- Quantity: 200 a year, for an indoor racing robot.
- Job: hold eight downward-looking line sensors across the robot's nose. They must see a line at least 15 wide, out to 30 either side of the middle.
- Datum: middle of the axle, x sideways, y rearward, mm.
- It lies on a neck board that reaches forward to y -130.6 and is 26.4 wide there. Ten 0.8 pins at 2.54 pitch, y -129.2, join the two.
- A housing on top is held by M3 screws at x ±7, y -120.2.
- Two M3 skids with washers 6 across bolt on at x ±43.3, y -127.9, and carry the nose. They reach 4.45 below the board's underside.
- Load: 30 N inward at one skid.
- Mass here slows turning, so keep it small.

The span comes from the sensors. Eight at 10.5 mm pitch put the outer ones 36.7 mm from the middle, beyond the 30 mm asked, and a 15 mm line cannot hide between two of them. They sit along y -132.8, ahead of the neck's end, so their undersides are free.

The skids lie just outside the last sensors, which makes the bar 95.6 mm wide. Each wing is about 11 mm deep: enough for the sensors in front and a 6 mm washer behind, and no more, for the sake of mass.

I use 1.6 mm FR4, routed and drilled. At the 2.3 mm spare hole in a wing, 30 N over 8.9 x 1.6 mm is about 2 MPa of direct squeeze. Bending counts for more. A push at the skid's foot acts 4.45 + 0.8 = 5.25 mm below the board's mid-plane: 30 x 5.25 = 158 N mm on 8.9 x 1.6² / 6 = 3.8 mm³ is about 42 MPa. It also runs 3.4 mm behind the section's middle, which adds about 5 MPa at the rear edge. Together that is about 49 MPa, and FR4 bears 300 or more in bending. The middle runs back to y -114.3 to lie on the neck under the housing. Two ring lugs with 3 mm holes stand behind the bar.

The model, in OpenSCAD:

```openscad
// Sensor board. x and y are from the middle of the axle; z = 0 is the board's underside.

$fn = 96;

SIDES = [1, -1];  // left, right
M3_HOLE = 3.2;
BOARD_T = 1.6;
PITCH = 2.54;
PIN_HOLE = 1;
NECK_X = 10.4;
LAP_Y = -114.3;
LAP_X = 13.2;
LAP_WIDEST_Y = -127.8;
LUG_AT = [18.9, -124.6];
LUG_R = 3.4;
LUG_HOLE = 3;
BAR_HALF = [
    [NECK_X, LAP_Y, 0.6],
    [LAP_X, LAP_WIDEST_Y, 0.9],
    [LUG_AT[0] - LUG_R, LAP_WIDEST_Y, 0.9],
    [LUG_AT[0] - LUG_R, LUG_AT[1] + LUG_R, LUG_R - 0.1],
    [LUG_AT[0] + LUG_R, LUG_AT[1] + LUG_R, LUG_R - 0.1],
    [LUG_AT[0] + LUG_R, -126.9, 0.8],
    [47.8, -122.1, 0.6],
    [47.8, -133, 6],
    [20.2, -138.8, 1],
    [13.5, -136.8, 2],
    [3.6, -136.8, 0.6],
    [2.5, -137.7, 0.6],
];
SPARE_HOLE_AT = [33.4, -127];
SPARE_HOLE = 2.3;
SKID_AT = [43.3, -127.9];
BAR_PINS = 10;
BAR_PIN_Y = -129.2;
NOSE_SCREW_AT = [7, -120.2];

// Evenly spaced places about zero.
function row(count, pitch = PITCH) = [for (k = [0 : count - 1]) (k - (count - 1) / 2) * pitch];

function both_sides(points) = [for (side = SIDES, p = points) [side * p[0], p[1]]];

function mirrored(corners) =
    [for (i = [len(corners) - 1 : -1 : 0]) [-corners[i][0], corners[i][1], corners[i][2]]];

// The arc of radius r that rounds corner p between its neighbours a and b.
function corner_arc(a, p, b, r) =
    let (
        u = (a - p) / norm(a - p),
        v = (b - p) / norm(b - p),
        half = acos(u * v) / 2,
        centre = p + (u + v) / norm(u + v) * r / sin(half),
        start = p + u * r / tan(half) - centre,
        from = atan2(start[1], start[0]),
        turn = sign(u[1] * v[0] - u[0] * v[1]) * (180 - 2 * half),
        steps = max(2, ceil($fn * abs(turn) / 360))
    )
    [for (k = [0 : steps]) centre + r * [cos(from + turn * k / steps), sin(from + turn * k / steps)]];

// A face from corners [x, y, radius].
module outline(corners) {
    n = len(corners);
    xy = [for (c = corners) [c[0], c[1]]];
    polygon([for (i = [0 : n - 1])
        each corner_arc(xy[(i + n - 1) % n], xy[i], xy[(i + 1) % n], corners[i][2])]);
}

module holes(places, d) {
    for (p = places) translate(p) circle(d = d);
}

BAR_HOLES = [for (x = row(BAR_PINS)) [x, BAR_PIN_Y]];

module sensor_face() {
    outline(concat(BAR_HALF, mirrored(BAR_HALF)));
}

module board() {
    linear_extrude(BOARD_T)
        difference() {
            sensor_face();
            holes(both_sides([SKID_AT, NOSE_SCREW_AT]), M3_HOLE);
            holes(both_sides([LUG_AT]), LUG_HOLE);
            holes(both_sides([SPARE_HOLE_AT]), SPARE_HOLE);
            holes(BAR_HOLES, PIN_HOLE);
        }
}

board();
```
